At each end of an overhead track, a fixed cam must trip a limit switch on the arriving carriage. It is bolted to an upright stop plate with two M8 bolts, 30 mm apart on a level line. Take the plate's face and a level 38 mm below those bolts as datums.

The switch's lever turns about a pivot 21 mm below that level. It is 35 mm long, with a roller 18 mm across and 7 mm wide, and leans 20 degrees from upright, away from the plate. It must be turned to 70 degrees at least 60 mm before the buffers stop the carriage, which happens with the pivot 280 mm from the plate. It must then stay there. The roller may pass 10 mm to either side of the middle and pushes up with up to 10 N. The greenhouse air is wet. 400 are needed a year.

The roller has to be met far out from the plate, so the cam is a cantilever: one strip with an upright foot, a long flat and a ramp. Its underside lies on the datum level. There the roller's centre is 12 mm above the pivot, which puts the lever at acos(12/35) = 70 degrees.

At rest the roller's top stands 21 mm above the level. The ramp rises 34 mm over its last 60 mm, so the roller enters under it. The flat begins about 387 mm from the plate and has the lever fully turned with the pivot at 354 mm, 74 mm before the buffers.

The strip is laser-cut from 6 mm S235, bent twice and hot-dip galvanised. At 10 N on the end of the flat it gives about 1 mm; in 3 mm sheet it would give eight times that. The width of 60 mm leaves 16 mm beyond the roller at its worst offset.

The part in OpenSCAD (millimetres):

```openscad
// Cam plate. Its underside, on z = 0, turns the switch's lever by 50 degrees; the switch opens about 100 mm before the buffers.

$fn = 96;

CLEAR_M8 = 9;
CAM_L = 450;
CAM_W = 60;
CAM_T = 6;
CAM_FOOT = 55;
CAM_RAMP = 60;
CAM_RISE = 34;
CAM_BOLT_UP = 38;
CAM_BOLTS = [-15, 15];

mid = CAM_T / 2;
bend = 2 * CAM_T;  // radius of the middle line
slope = atan2(CAM_RISE, CAM_RAMP);

function arc(centre, r, from, to, steps = 24) =
    [for (i = [0:steps])
        let (a = from + (to - from) * i / steps)
        centre + r * [cos(a), sin(a)]];

// One face of the sheet, from the foot to the ramp's end, with radius r in its bends.
function face(r) = concat(
    [[mid + bend - r, CAM_FOOT]],
    arc([mid + bend, mid + bend], r, 180, 270),
    arc([CAM_L - CAM_RAMP - bend * tan(slope / 2), mid + bend], r, 270, 270 + slope),
    [[CAM_L, mid + CAM_RISE] + (r - bend) * [sin(slope), -cos(slope)]]
);

function reversed(points) = [for (i = [len(points) - 1:-1:0]) points[i]];

// Holes of that length along y, centred on the points.
module drill(d, points, length) {
    for (p = points)
        translate(p)
            rotate([90, 0, 0])
                cylinder(d = d, h = length, center = true);
}

// Sheet along a middle line, centred on x = 0; inside radii of 1.5 thicknesses.
module folded() {
    rotate([90, 0, 90])
        linear_extrude(height = CAM_W, center = true)
            polygon(concat(face(bend + mid), reversed(face(bend - mid))));
}

difference() {
    folded();
    drill(CLEAR_M8, [for (x = CAM_BOLTS) [x, 0, CAM_BOLT_UP]], 3 * CAM_T);
}
```
